- Closes the rear of a welded machine column and carries the electrical cabinet. x is measured from the column's centreline, z from the floor.
- Side walls: inner faces at x = ±180. Base plate's top at z = 25, top plate's underside at z = 2740.
- Cabinet, about 60 kg: four M8 screws at x = ±150, z = 1005 and 1875.
- Cable entry frame centred at (-70, 930), with M5 screws at ±78 and ±20 from there; its cables lie between x = -130 and -16.
- A hand must reach in at (0, 280). The cover there has four M4 screws on a circle of 160.
- Air unit: M6 at (90, 740) and (150, 740). Its 12 mm hose and a cable enter near (30, 700).
- Earth screw M6 at (-168, 872). Resistor: M4 at (60, 2093) and (60, 2367).
- The column sees 25 kN m of bending and up to 8.4 kN m of twist.
- Indoors; 120 a year.

This plate is a wall of the column and a mounting board at once, so I make it one flat piece of S235, 360 x 2715, laser-cut and then drilled and tapped in a jig. It fits between the side walls and is welded along its sides and its foot.

Twist sets little: 8.4 kN m round a box of about 370 x 320 gives 4 MPa in an 8 mm wall. Even beside the cable window, where 220 of the 360 is left, it is about 7 MPa. The 8 mm comes from the threads: it gives the cabinet's M8 screws a full diameter of engagement, with no nuts inside a column that is closed later.

The cable window is 140 x 24 with corners of 8, just large enough for the row of cables. The hand hole is 140, inside its cover's screw circle. A 30 mm hole takes the air hose, the cable and a grommet.

The model, in CadQuery:

```python
"""Back plate, drawn lying flat: x is from the column's centreline, y is the height above the floor, and z runs from the cabinet's side into the column."""

import math
import cadquery as cq

BASE_T = 25
COLUMN_W = 380
COLUMN_H = 2750
WALL = 10
BACK_T = 8
INSIDE = COLUMN_W / 2 - WALL
WALL_TOP = COLUMN_H - WALL
ACCESS_HOLE = 140
ACCESS_PCD = 160
HAND_HOLE_AT = (0, 280)  # in the back of the foot, for threading cables
WINDOW_X = -70
WINDOW_Z = 930
WINDOW = (140, 24)
AIR_UNIT_AT = (120, 690)
AIR_HOLE_AT = (30, 700)
AIR_HOLE = 30
EARTH_AT = (-168, 872)
RESISTOR_AT, RESISTOR = (60, 2230), (80, 260, 70)  # on the back, in the open air above the cabinet
ENTRY_SCREWS = (156, 40)
MOUNT_SCREWS = [(x, z) for x in (-150, 150) for z in (1005, 1875)]
DEVICE_EAR = 14
BOTH = (-1, 1)


def circle_of(diameter, count, start=0):
    return [(diameter / 2 * math.cos(a), diameter / 2 * math.sin(a)) for a in (math.radians(start + 360 * k / count) for k in range(count))]


def corners_of(width, height):
    return [(a * width / 2, b * height / 2) for a in BOTH for b in BOTH]


def window(size, at, radius=8):
    return cq.Workplane("XY", origin=(*at, 0)).rect(*size).extrude(BACK_T).edges("|Z").fillet(radius)


ACCESS_HOLES = circle_of(ACCESS_PCD, 4, 45)
AIR_UNIT_HOLES = [(AIR_UNIT_AT[0] + s * 30, AIR_UNIT_AT[1] + 50) for s in BOTH]


def around(centre, points):
    return [(centre[0] + a, centre[1] + b) for a, b in points]


def ear_holes(size):
    return [(0, s * (size[1] + DEVICE_EAR) / 2) for s in BOTH]


def make_back_plate():
    return (
        cq.Workplane("XY", origin=(0, 0, BACK_T))
        .moveTo(0, (BASE_T + WALL_TOP) / 2)
        .rect(2 * INSIDE, WALL_TOP - BASE_T)
        .extrude(-BACK_T)
        .cut(window(WINDOW, (WINDOW_X, WINDOW_Z)))
        .pushPoints([HAND_HOLE_AT])
        .hole(ACCESS_HOLE)
        .pushPoints([*around(HAND_HOLE_AT, ACCESS_HOLES), *around(RESISTOR_AT, ear_holes(RESISTOR))])
        .hole(4)
        .pushPoints(around((WINDOW_X, WINDOW_Z), corners_of(*ENTRY_SCREWS)))
        .hole(5)
        .pushPoints(MOUNT_SCREWS)
        .hole(8)
        .pushPoints([*AIR_UNIT_HOLES, EARTH_AT])
        .hole(6)
        .pushPoints([AIR_HOLE_AT])
        .hole(AIR_HOLE)
    )


result = make_back_plate()
```
